- Closes the screw well at a welding robot's elbow and carries a holder for the welding cables.
- Datum: the elbow axis and the machined seat, a recess 167 mm across around an open well of 134 mm. Angles run from the upper arm's length.
- Six M5 threads in the seat, on a 150 mm circle, the first at 30°.
- Holder outside: foot 30 × 64 mm, with two M6 threads 48 mm apart on a line through the axis at 120°. Under a latching lid it grips a 36 mm bundle of cables, which crosses the axis at 30°.
- Inside: screw heads come within 6.5 mm of the cover, except within 30 mm of the axis, where about 10 mm is free.
- Load: the cables tug with about 100 N, 32 mm above the cover.
- Removed for greasing; weld spatter.
- 40 a year.

The cover is a lid first: a 166 mm disc that drops into the 167 mm recess and bears on the rim around the well. Six 5.5 mm holes on the 150 mm circle lie 8 mm in from the edge.

The holder has threads in its own foot, so its screws come from inside, through two 6.6 mm holes 24 mm from the axis. Their 10 mm heads end at 29 mm, just within the central zone where there is depth for them. The holder then comes off with the cover. The cables have to leave it first, though: they run over the cover's screws at 30° and 210°, with only 32 − 18 = 14 mm beneath them, too little for an ordinary hex key. So for greasing, the holder's lid is unlatched and the cables are lifted out before the six screws are undone.

The tug makes only 100 × 0.032 = 3.2 N m, spread by the holder's foot, so 3 mm of 5052-H32 is enough. It is laser cut flat with all its holes, then painted.

CAD program (FreeCAD, mm):

```python
"""Elbow cover."""

import math
import FreeCAD as App
import Part
from FreeCAD import Vector

CLEAR = {3: 3.4, 4: 4.5, 5: 5.5, 6: 6.6, 8: 9, 10: 11, 12: 13.5, 16: 17.5, 20: 22, 24: 25}  # ISO 273
ELBOW_COVER = 166
COVER_T, COVER_EDGE = 3, 8
HOLDER_SCREWS = 48
HOLDER_ANGLE = 30


def sin(degrees):
    return math.sin(math.radians(degrees))


def cos(degrees):
    return math.cos(math.radians(degrees))


def polar(radius, degrees):
    return Vector(radius * cos(degrees), radius * sin(degrees), 0)


def ring(pcd, count):
    return [polar(pcd / 2, (k + 0.5) * 360 / count) for k in range(count)]


def row(pitch, count):
    return [(k - (count - 1) / 2) * pitch for k in range(count)]


def drill(shape, places, d, depth):
    return shape.cut([Part.makeCylinder(d / 2, depth, at) for at in places])


HOLDER_HOLES = [polar(x, HOLDER_ANGLE + 90) for x in row(HOLDER_SCREWS, 2)]  # on the elbow cover

cover = Part.makeCylinder(ELBOW_COVER / 2, COVER_T)
cover = drill(cover, ring(ELBOW_COVER - 2 * COVER_EDGE, 6), CLEAR[5], COVER_T)
cover = drill(cover, HOLDER_HOLES, CLEAR[6], COVER_T)

result = cover
Part.show(result)
```
